Closes the rear of a 4U server chassis on top. Opened by hand, with no loose parts.

- Datum: centre line, chassis underside, and the rear face of the chassis's rear flange.
- Side walls: outer faces at ±222.2 mm, top edge 172.6 mm up. Each has two slots 3.4 mm wide that rise rearward at 35 degrees and run out at the top. Closed, their lower ends lie 167 mm up, 28.8 and 158.8 mm forward.
- Rear flange: M3 threads at ±158 mm, 166 mm up.
- The front cover ends 188.8 mm forward.
- Power supplies, 172.2 mm high and within ±90 mm, draw out to the rear with the cover shut.
- The rack opening is ±225 mm; the next chassis starts 177.8 mm up, and is drawn out before this cover is opened.
- 3,000 a year.

The cover has to slide and lift along the walls' slots, so it is a shallow tray of 1.21 mm galvanised steel, laser cut and bent.

Its skirts are 448 mm apart outside. That leaves 1 mm a side in the rack and about 0.6 mm to the walls. They hang 15 mm, far enough to hold four pressed-in 3 mm pins, 167 mm up, which run in the slots. The top is 175 mm up, 2.8 mm under the next chassis.

At the rear the sheet turns down in two lips, from 94 to 217.5 mm on each side. The middle stays open, because a lip there would trap the top supplies.

Each lip has a 5 mm hole for a captive thumbscrew, laser cut with the blank. Its edge is 4 mm clear of the bend, so bending leaves it round, and the ferrule clinches itself in. Tightened, the screws hold the lips against the flange and keep the pins down their slots. A 0.8 mm gap at the front edge keeps the two covers from touching.

The part in FreeCAD (millimetres):

```python
"""Rear cover, from the centre line and the chassis underside; the rear flange's rear face is at y = 900."""

import math

import FreeCAD as App
import Part
from FreeCAD import Vector

T = 1.21
BEND = 2 * T  # from an outer face to the start of its bend
M3 = 3
SIDES = (-1, 1)
TOP = 175
END = 900
WALL = 217.5
COVER = 224
SEAM = 710
SKIRT_Z = 160
COVER_PIN_Z = 167
REAR_PINS = (740, 870)
COVER_SCREW = (158, 166)
FERRULE_D = 5


def cover_block(start, end, inset, radius):
    """Block on the skirt's lower edge, with its top edges at both sides rounded."""
    half = COVER - inset
    top = TOP - inset
    block = Part.makeBox(2 * half, end - start, top - SKIRT_Z, Vector(-half, start, SKIRT_Z))
    edges = [
        e for e in block.Edges
        if e.BoundBox.ZMin > top - 0.01 and e.BoundBox.XLength < 0.01
    ]
    return block.makeFillet(radius, edges)


def cover_sheet(start, end, pins):
    """Sheet bent down at both sides, at an inside radius of one thickness."""
    pin_holes = [
        Part.makeCylinder(M3 / 2, 2 * COVER, Vector(-COVER, y, COVER_PIN_Z), Vector(1, 0, 0))
        for y in pins
    ]
    return cover_block(start, end, 0, BEND).cut(cover_block(start, end, T, T)).cut(pin_holes)


def flange_point(y, z):
    return Vector(94, y, z)


def bend_middle(radius):
    """Middle of the flange's bend at the given radius."""
    d = radius * math.sqrt(0.5)
    return flange_point(END - BEND + d, TOP - BEND + d)


outer_top = flange_point(END - BEND, TOP)
outer_rear = flange_point(END, TOP - BEND)
inner_rear = flange_point(END - T, TOP - BEND)
inner_top = flange_point(END - BEND, TOP - T)

profile = Part.Wire([
    Part.makeLine(flange_point(END - 6, TOP), outer_top),
    Part.Arc(outer_top, bend_middle(BEND), outer_rear).toShape(),
    Part.makeLine(outer_rear, flange_point(END, SKIRT_Z)),
    Part.makeLine(flange_point(END, SKIRT_Z), flange_point(END - T, SKIRT_Z)),
    Part.makeLine(flange_point(END - T, SKIRT_Z), inner_rear),
    Part.Arc(inner_rear, bend_middle(T), inner_top).toShape(),
    Part.makeLine(inner_top, flange_point(END - 6, TOP - T)),
    Part.makeLine(flange_point(END - 6, TOP - T), flange_point(END - 6, TOP)),
])
flange = Part.Face(profile).extrude(Vector(WALL - 94, 0, 0))

screw_holes = [
    Part.makeCylinder(
        FERRULE_D / 2, T, Vector(s * COVER_SCREW[0], END, COVER_SCREW[1]), Vector(0, -1, 0)
    )
    for s in SIDES
]

result = (
    cover_sheet(SEAM + 0.8, END - BEND, REAR_PINS)
    .fuse(flange)
    .fuse(flange.mirror(Vector(0, 0, 0), Vector(1, 0, 0)))
    .cut(screw_holes)
    .removeSplitter()
)
Part.show(result)
```
